- Separates the phases where a servo motor's coils cross outside the iron. One ring at each end, 10,000 a year. 200 V class, 130 °C at most.
- Heights count from the iron's face, radii from the motor's axis.
- Twelve coils, 30° apart, weave over each other. The inner layer reaches radius 31.0 and the outer layer begins at 31.2.
- Below about 7 mm the coils still pass outward through that gap.
- Each coil's nose crosses from one layer to the other over about 17°. Its underside is at 12.7 mm and its top at 18.5 mm. Between noses about 13° stays open, and there the two layers face each other up to about 15 mm.
- The ring is threaded in by hand before varnishing.

Only 0.2 mm lies between the layers, so the ring is polyester film, 0.19 mm thick, with an inside diameter of 62 mm. It is cut flat on a steel-rule die and rolled.

A plain band cannot do the whole job. The noses cross its path at 12.7 mm, yet the layers face each other higher up between them. The ring is therefore a band 4 mm wide with twelve flags. Placed 8 mm above the iron, the band ends at 12 mm, under the noses. The flags stand up in the openings to 16.5 mm.

Each flag is 15° wide, about 8.1 mm, in an opening of about 13°, or 7 mm. Its edges reach about 0.5 mm past the opening on each side, so that they bend against the noses and leave nothing bare in it. That also gives slack for coils that do not lie exactly in place. A flag of 8°, about 4.3 mm, would stand clear of the noses, but leave about 1.4 mm bare on each side, from the band's edge at 12 mm up to about 14 mm, where only enamel and varnish would part the phases. One flat strip gives band and flags together, so there are no loose pieces to slip.

A closed ring could not be threaded in, because every coil loops round its band. So the ring is an open strip, about 200 mm long, whose ends lap by about 4 mm under the middle of a nose. There the gap between the layers widens to about 1 mm, which takes the lap's 0.41 mm: two films and 0.03 mm of varnish. Ends that only butt would leave a slit between the phases wherever a strip is cut or laid a little short. The flags make the strip 8.5 mm wide, and only about 5.7 mm is free under the noses. So each flag is folded down onto the band, which leaves the strip 4.5 mm wide, to pass them with the loose coils eased apart, and is raised again in its opening.

The model, in OpenSCAD:

```openscad
// Phase paper. A band that lies under the coils' noses, with a flag where each two coils cross.
//
// z = 0 is the band's lower edge, 8 mm above the iron's face; z points away from the iron.
// The strip is open, and drawn as it lies in the winding: its ends lap at +x, under the middle of a nose.

$fn = 1440; // facets of 0.25 degrees, so that every end of the strip and flag falls on a corner

SLOTS = 24;
SLOT_PITCH = 360 / SLOTS;
PAPER_D = 62;
PAPER_T = 0.19;
PAPER_BAND = 4;
PAPER_W = 8.5;
PAPER_FLAG = 15; // degrees; wider than its opening, and drawn before its edges bend against the noses
PAPER_LAP = 7.5; // degrees by which the strip's ends lap
PAPER_STEP = 0.5; // degrees; the length of the step in one end, and its gap to the other end
VARNISH = 0.03; // between the lapped ends

inner = PAPER_D / 2;
outer = PAPER_D / 2 + PAPER_T;
under = inner - VARNISH; // outside of the end that lies under the other
lap = PAPER_LAP / 2; // half the lap

function arc(r, start, end, step) =
    [for (a = [start : step : end]) r * [cos(a), sin(a)]];

// The outline of a length of the band, bent round the axis from one angle to another.
module bent_band(inner, outer, start, end) {
    step = 360 / $fn;
    polygon(concat(arc(outer, start, end, step), arc(inner, end, start, -step)));
}

module paper() {
    linear_extrude(PAPER_BAND) {
        bent_band(inner, outer, -lap, 360 - lap - PAPER_STEP);
        bent_band(under - PAPER_T, outer, -lap - 2 * PAPER_STEP, -lap - PAPER_STEP); // one end steps in
        bent_band(under - PAPER_T, under, -lap - 2 * PAPER_STEP, lap); // and runs on under the other
    }

    // flags
    linear_extrude(PAPER_W)
        for (i = [0 : SLOTS / 2 - 1]) {
            start = SLOT_PITCH - PAPER_FLAG / 2 + i * 2 * SLOT_PITCH;
            bent_band(inner, outer, start, start + PAPER_FLAG);
        }
}

paper();
```
